Two runners of a tape-casting head stand 152.4 mm apart inside, and a bar across their tops must join them and hold the blade's adjusters. Datum is the bar's rear edge and the head's middle. Two micrometer heads with 9.5 mm stems stand 8.5 mm forward, 44 mm either side, and their stems reach 9 mm down from the bar's top. Between them a 5 mm rod passes freely; its spring presses the bar down with 11 N while the micrometers push up. The runners take M3 screws 4.7, 12.7 and 20.7 mm forward, 81.9 mm either side. A pool wall hangs on the front edge, 25.4 mm forward, by M4 screws 24 mm either side. Slip must be poured in just behind that wall. The seat on each runner is 9.5 mm deep and wide. The head is washed daily. Quantity: 50 a year.

Any bend in this bar goes into the blade gap, so stiffness comes first. I use 25.4 by 9.525 mm 6061 flat bar, 171.4 mm long, which fills the seats and needs little milling.

Slip goes in through a notch 36 mm wide and 10 mm deep in the front edge. It leaves 4.1 mm to the rod's hole and 4 mm to the wall's threads. Beside the rod's 5.5 mm hole, 9.9 mm of width remains. The load there is 11 × 88 / 4 = 242 N mm, or 1.6 MPa, and the bar bends about 0.002 mm.

The micrometer bores are reamed 9.52 mm, a close slide on the stems. An M4 thread from the front edge breaks into each one, so a set screw can lock the stem. The wall's threads are blind and 8 mm deep. The notch and cross holes are cut before reaming, so they leave no burr in a finished bore.

The part in FreeCAD (millimetres):

```python
"""Bridge."""

import FreeCAD as App
import Part
from FreeCAD import Vector

CAST_W = 152.4
CHEEK_T = 9.525
HEAD_HALF = CAST_W / 2 + CHEEK_T
BRIDGE_W, BRIDGE_T, BRIDGE_SCREWS, SCREW_INSET = 25.4, 9.525, (4.7, 12.7, 20.7), 3.8
SCREW_Y = HEAD_HALF - SCREW_INSET
BLADE_X = 8.5
MICROMETER_Y = 44
STEM_D = 9.5
ROD_D = 5
GATE_SCREW_Y = 24
MOUTH_W, MOUTH_L = 10, 36  # the pool is filled through this notch in the bridge's edge
CLEARANCE = {2: 2.4, 3: 3.4, 4: 4.5, 5: 5.5, 6: 6.6}
DOWN = Vector(0, 0, -1)
LEFT = Vector(-1, 0, 0)


def drilled(d, at, along, depth):
    return Part.makeCylinder(d / 2, depth, Vector(*at), along)


def clear(m, at, along, depth):
    return drilled(CLEARANCE[m], at, along, depth)


BRIDGE_HOLES = (
    # tapped M4
    [drilled(4, (BRIDGE_W, s * MICROMETER_Y, BRIDGE_T / 2), LEFT, BRIDGE_W - BLADE_X - 4) for s in (-1, 1)]
    + [drilled(4, (BRIDGE_W, s * GATE_SCREW_Y, BRIDGE_T / 2), LEFT, 8) for s in (-1, 1)]
    # clearance
    + [clear(3, (x, s * SCREW_Y, BRIDGE_T), DOWN, BRIDGE_T) for s in (-1, 1) for x in BRIDGE_SCREWS]
    + [clear(ROD_D, (BLADE_X, 0, BRIDGE_T), DOWN, BRIDGE_T)]
    # reamed
    + [drilled(STEM_D + 0.02, (BLADE_X, s * MICROMETER_Y, BRIDGE_T), DOWN, BRIDGE_T) for s in (-1, 1)]
)

bridge = Part.makeBox(BRIDGE_W, 2 * HEAD_HALF, BRIDGE_T, Vector(0, -HEAD_HALF, 0))
mouth = Part.makeBox(MOUTH_W, MOUTH_L, BRIDGE_T, Vector(BRIDGE_W - MOUTH_W, -MOUTH_L / 2, 0))  # filling mouth
part = bridge.cut(mouth)
for hole in BRIDGE_HOLES:
    part = part.cut(hole)

result = part.removeSplitter()
Part.show(result)
```
